- This section closes a servo's gear train from above, holds the upper output bearing and fastens the servo in a wing.
- Datum: middle of its joint face, y toward the output, z up. The outline below is 8 × 23 mm, corners R0.8. A horn sweeps above z = 8.4.
- Wing frame: two 1.5 mm tapping screws along x at y = ±13.2, z = 3.8.
- Bearing 4 × 7 × 2 mm at y = 6.3, z = 5.54 to 7.54; a 3.95 mm spline passes out above it, through a dust ring with a flange 6.1 × 0.2 mm and a collar 4.55 mm across.
- Pin tops to locate: 0.8 mm at y = -2.85, z = 4.6; 1.2 mm at y = 1.5, z = 7.0.
- Gears turn up to z = 2.96 on the thin pin and 5.46 on the thick one. Wheels are up to 6.99 mm across; the output wheel ends at z = 5.4.
- The section below has spigots 7.14 mm wide with round ends, 0.6 mm high.
- Four M1.2 screws at x = ±3.05, y = ±10.55, heads 1.9 mm across with their undersides at z = 4.
- At stall: 172 N on the bearing, about 165 N from the thick pin's top end, 20 N along each frame screw.
- Keep it light. 5,000 a year.

The bearing seat and both pin holes must line up, so they are cut from the joint face in one set-up. 6061-T6 suits walls of 0.4 mm beside the wheels and 0.5 mm beside the bearing, and it is light.

The gear room has two ceilings, at 3.0 and 5.5 mm, which stop the two upper gears from rising. A rib 2.4 mm thick is left between the rooms to hold the thin pin. The pin holes have 0.005 mm of play, so the pins slip in and align the case. Beyond the rib the metal does no work, and a hollow up to 7.5 mm takes out about 0.4 g.

The bearing is pressed into a 6.99 mm seat. A 6.2 mm relief above it keeps the shoulder on the outer ring.

Corner pockets sink the screw heads and leave 0.5 mm to the rooms. The lugs are 1 mm thick and part of the case: 20 N at 1.7 mm bends their roots to 54 MPa.

The part in build123d (millimetres):

```python
"""Top case. Origin: the middle of its seam."""

from collections import namedtuple
from itertools import accumulate
from build123d import *

THICK = 8
LENGTH = 23
CORNER_R = 0.8
TOP_H = 8.2
TOP_CHAMFER = 0.5
NOTCH_CHAMFER = 0.15
EDGE = 0.1
LEAD_IN = 0.2
LUG_T, LUG_H, LUG_OUT, LUG_R, LUG_Z = 1, 3.8, 3.1, 0.7, 3.8
LUG_PITCH, LUG_HOLE = 26.4, 1.6  # wing frame: two 1.5 mm tapping screws
SCREW_X, SCREW_Y, NOTCH_R, NOTCH_FLOOR = 3.05, 10.55, 1.1, 4
SCREW_CLEAR = 1.3
OUT_Y, OUT_HOLE = 6.3, 4.6
SCREWS = [(i * SCREW_X, j * SCREW_Y) for i in (-1, 1) for j in (-1, 1)]
Mesh = namedtuple("Mesh", "module pinion wheel pinion_shift wheel_shift dedendum centres face backlash")
MESHES = [Mesh(0.15, 13, 45, 0.45, -0.45, 1.35, 4.35, 0.5, 0.035),
          Mesh(0.15, 13, 45, 0.45, -0.35, 1.35, 4.35, 0.6, 0.035),  # this mesh and the next stand deeper, as both their gears float on pins
          Mesh(0.15, 13, 45, 0.45, -0.35, 1.35, 4.35, 0.8, 0.035),
          Mesh(0.2, 10, 33, 0.3, -0.04, 1.25, 4.35, 1.6, 0.025),
          Mesh(0.3, 10, 22, 0.3, -0.3, 1.25, 4.8, 2.4, 0.012)]  # 301:1 in all; at stall no tooth root sees more than 900 MPa, notch included
DECK, FIRST_WHEEL, WHEEL_GAP, END_PLAY = -1.65, -1.5, 0.25, 0.04  # wheels that overlap stay 0.06 apart however the gears float and tilt
LEVELS = list(accumulate((mesh.face + WHEEL_GAP for mesh in MESHES[:4]), initial=FIRST_WHEEL))  # undersides of the wheels
PIN_B_Y = OUT_Y - MESHES[4].centres
PIN_A_Y = PIN_B_Y - MESHES[1].centres
SHOULDER_H = 0.1
CEILING_A, CEILING_B = LEVELS[4], LEVELS[4] + MESHES[4].face + SHOULDER_H  # thrust faces over gears 3 and 4
Pin = namedtuple("Pin", "y d length foot mouth ceiling")
PINS = PIN_A, PIN_B = Pin(PIN_A_Y, 0.8, 8, -3.4, LEVELS[0], CEILING_A), Pin(PIN_B_Y, 1.2, 11, -4, DECK, CEILING_B)  # at stall the thicker one carries 235 N
PIN_PLAY = 0.005
PILOT_UNDER = 0.1
PIN_RUNOUT = 0.5
UPPER_BEARING = (4, 7, 2)
PRESS = 0.01
UPPER_SEAT_D = UPPER_BEARING[1] - PRESS
UPPER_SEAT_TOP = CEILING_B + END_PLAY + UPPER_BEARING[2]
RELIEF_D = 6.2
RELIEF_H = 0.25
ROOM_R = 3.6
BRIDGE_FROM, BRIDGE_TO, HOLLOW_TOP = -4, -1.6, 7.5  # the rib that holds pin A, and the hollow over the motor
BAY_R = 1.6
ON = (Align.CENTER, Align.CENTER, Align.MIN)


def level(z):
    return Plane.XY.offset(z)


def outline(z=0):
    """The case's plan, the same as that of the section below."""
    with BuildSketch(level(z)) as plan:
        RectangleRounded(THICK, LENGTH, CORNER_R)
    return plan.sketch


def tray(half, y0, y1, r0, r1, z=0):
    """A pocket's plan from y0 to y1, with corners r0 at the motor end and r1 at the output end."""
    with BuildSketch(level(z)) as plan:
        with BuildLine():
            corners = [(half - r0, y0 + r0, r0, 270), (half - r1, y1 - r1, r1, 0), (r1 - half, y1 - r1, r1, 90), (r0 - half, y0 + r0, r0, 180)]
            arcs = [CenterArc((x, y), r, start, 90) for x, y, r, start in corners]
            for one, other in zip(arcs, arcs[1:] + arcs[:1]):
                if (one @ 1 - other @ 0).length > 1e-6:
                    Line(one @ 1, other @ 0)
        make_face()
    return plan.sketch


def stadium(r, z=0):
    """A slot about the output axis and its mirror image."""
    with BuildSketch(level(z)) as plan:
        SlotCenterToCenter(2 * OUT_Y, 2 * r, rotation=90)
    return plan.sketch


def notches(z=0):
    """The four corner pockets that sink the screw heads."""
    with BuildSketch(level(z)) as plan:
        size = 4 * NOTCH_R
        with GridLocations(2 * (SCREW_X + NOTCH_R), 2 * (SCREW_Y + NOTCH_R), 2, 2):
            RectangleRounded(size, size, NOTCH_R)
    return plan.sketch


def output_room(z=0):
    return tray(ROOM_R, BRIDGE_TO, OUT_Y + ROOM_R, BAY_R, ROOM_R, z)


def motor_hollow(z=0):
    return tray(ROOM_R, -OUT_Y - ROOM_R, BRIDGE_FROM, ROOM_R, BAY_R, z)


with BuildPart() as case:
    extrude(outline(), TOP_H)
    chamfer(case.edges().group_by(Axis.Z)[-1], TOP_CHAMFER)
    extrude(notches(NOTCH_FLOOR), TOP_H, mode=Mode.SUBTRACT)
    for notch in notches(TOP_H - NOTCH_CHAMFER).faces():
        extrude(notch, 2 * NOTCH_CHAMFER, dir=(0, 0, 1), taper=-45, mode=Mode.SUBTRACT)
    with BuildSketch(Plane.YZ):  # the two flat lugs
        with Locations((0, LUG_Z)):
            RectangleRounded(LENGTH + 2 * LUG_OUT, LUG_H, LUG_R)
            with GridLocations(LUG_PITCH, 0, 2, 1):
                Circle(LUG_HOLE / 2, mode=Mode.SUBTRACT)
    extrude(amount=LUG_T / 2, both=True)
    extrude(stadium(ROOM_R), CEILING_A, mode=Mode.SUBTRACT)  # gear room
    extrude(output_room(), CEILING_B, mode=Mode.SUBTRACT)
    extrude(motor_hollow(), HOLLOW_TOP, mode=Mode.SUBTRACT)
    with Locations((0, OUT_Y, 0)):  # bearing seat, relief and the spline's opening
        Cylinder(UPPER_SEAT_D / 2, UPPER_SEAT_TOP, align=ON, mode=Mode.SUBTRACT)
        Cylinder(RELIEF_D / 2, UPPER_SEAT_TOP + RELIEF_H, align=ON, mode=Mode.SUBTRACT)
        Hole(OUT_HOLE / 2)
    with Locations((0, OUT_Y, CEILING_B)):
        Cone(UPPER_SEAT_D / 2 + EDGE, UPPER_SEAT_D / 2, EDGE, align=ON, mode=Mode.SUBTRACT)
    for pin in PINS:  # the pins slip in
        with Locations((0, pin.y, pin.ceiling)):
            r, depth = (pin.d + PIN_PLAY) / 2, pin.foot + pin.length + END_PLAY - pin.ceiling
            Cylinder(r, depth, align=ON, mode=Mode.SUBTRACT)
            Cylinder((pin.d - PILOT_UNDER) / 2, depth + PIN_RUNOUT, align=ON, mode=Mode.SUBTRACT)
            Cone(r + LEAD_IN, r, LEAD_IN, align=ON, mode=Mode.SUBTRACT)
    with Locations(*SCREWS):
        Hole(SCREW_CLEAR / 2)

result = case.part
```
